- The face to which users bolt their grippers: ISO 9409-1-50-4-M6. That means 63 mm h8 outside, a 31.5 mm H7 recess, four M6 threads on 50 mm and a 6 mm pin hole on the same circle.
- Datum: the output face of the last reducer, 55.96 mm across, with eight M4 threads on a 44 mm circle. A 6 mm pin stands out 9 mm, 20 mm off the axis.
- The gripper's face must lie 13 mm ahead of the datum.
- The reducer's fixed case reaches out beyond the flange, and its face lies 3 mm behind the datum. On the pin's side it has a notch 4 mm wide and 3 mm deep. The flange's rim needs a like one facing it, so that a gauge blade in both finds the axis's zero.
- Load: 25 kg, centred 122 mm ahead of the gripper's face; peak torque 100 N m.
- Grippers are changed often, in oil mist.
- 3,000 robots a year, one each.

Threads and fits that are used often ask for steel, so I turn it from C45. Nickel keeps off rust, but it would alter the fits; they are ground to 62.98 and 31.51 mm and masked in the bath, as are the threads and pin holes.

A 56 mm recess, 2 mm deep, centres the flange on the reducer. With 13 mm between the faces, the eight M4 heads sink 5 mm and clamp 8 mm. They grip 8 × 4,000 × 0.15 × 0.022 = 106 N m, just above the peak; the pin clocks the flange.

Two rings of holes lie close together, at 44 and 50 mm. I turn the M4 ring by 22.5° against the M6 threads, which leaves over 2 mm of metal between sunk head and thread. The gripper's recess is 6 mm deep and stays inside the reducer's pin.

The model, in CadQuery:

```python
"""Tool flange."""

import math
import cadquery as cq

WRIST = 90
LEAD = 0.3
MARK, MARK_DEEP = 4, 3  # at an axis's zero a gauge blade lies in the notches on both sides of its joint
DRIVE_PIN = 6
DRIVE_PIN_OUT = 9
J6_CARRIER = 56
J6_FACE = 77
J6_CIRCLE = 44
J6_PIN = -20
TOOL_D, TOOL_CIRCLE, TOOL_RECESS, TOOL_PIN = 63, 50, 31.5, 6  # ISO 9409-1-50-4-M6
TOOL_FACE = WRIST - J6_FACE
START = -2
BORE = 20
M4_CLEAR, M4_SINK, M4_SINK_DEEP = 4.5, 8, 5
M6, M6_PITCH, M6_DEEP = 6, 1, 9


def blind_hole(d, deep, core, core_deep):
    """A hole down from the origin, with the drilled hole under its thread or reamed length."""
    tip = core_deep + core / 2 * math.tan(math.radians(20))
    return (
        cq.Workplane("XZ")
        .polyline([(0, -tip), (core / 2, -core_deep), (core / 2, -deep), (d / 2, -deep), (d / 2, 0), (0, 0)])
        .close()
        .revolve(360, (0, 0), (0, 1))
    )


def reamed(d, deep):
    return blind_hole(d, deep, round(d - 0.2, 1), deep + 1)


# ground to the middle of h8 and H7; these, the pin holes and the threads are masked in the nickel bath
outer = (TOOL_D - 0.02) / 2
recess = (TOOL_RECESS + 0.01) / 2
carrier = J6_CARRIER / 2
bore = BORE / 2
floor = TOOL_FACE - 6

# The profile (r, z), with a lead-in on each edge that stands out
body = (
    cq.Workplane("XZ")
    .polyline([
        (outer - LEAD, START),
        (outer, START + LEAD),
        (outer, TOOL_FACE - LEAD),
        (outer - LEAD, TOOL_FACE),
        (recess + LEAD, TOOL_FACE),
        (recess, TOOL_FACE - LEAD),
        (recess, floor),
        (bore + LEAD, floor),
        (bore, floor - LEAD),
        (bore, LEAD),
        (bore + LEAD, 0),
        (carrier, 0),
        (carrier, START + LEAD),
        (carrier + LEAD, START),
    ])
    .close()
    .revolve(360, (0, 0), (0, 1))
)

# Screws to the J6 carrier
body = (
    body.faces(">Z")
    .workplane(origin=(0, 0, TOOL_FACE))
    .polarArray(J6_CIRCLE / 2, 22.5, 360, 8)
    .cboreHole(M4_CLEAR, M4_SINK, M4_SINK_DEEP)
)

# Threads and pin hole for the tool
thread = blind_hole(M6, M6_DEEP, M6 - M6_PITCH, M6_DEEP + 2 * M6_PITCH).translate((TOOL_CIRCLE / 2, 0, TOOL_FACE))
for angle in (45, 135, 225, 315):
    body = body.cut(thread.rotate((0, 0, 0), (0, 0, 1), angle))
body = body.cut(reamed(TOOL_PIN, 8).translate((TOOL_CIRCLE / 2, 0, TOOL_FACE)))

# Drive pin hole, up from the carrier's face
drive_pin = reamed(DRIVE_PIN + 0.02, DRIVE_PIN_OUT + 0.5).rotate((0, 0, 0), (1, 0, 0), 180)
body = body.cut(drive_pin.translate((J6_PIN, 0, 0)))

# Zero mark: a notch from one radius out to another
mark_from, mark_to = TOOL_D / 2 - 2 + MARK / 2, TOOL_D / 2 + 1
notch = (
    cq.Workplane("XY", origin=(-(mark_from + mark_to) / 2, 0, START))
    .slot2D(mark_to - mark_from + MARK, MARK)
    .extrude(MARK_DEEP)
)

result = body.cut(notch)
```
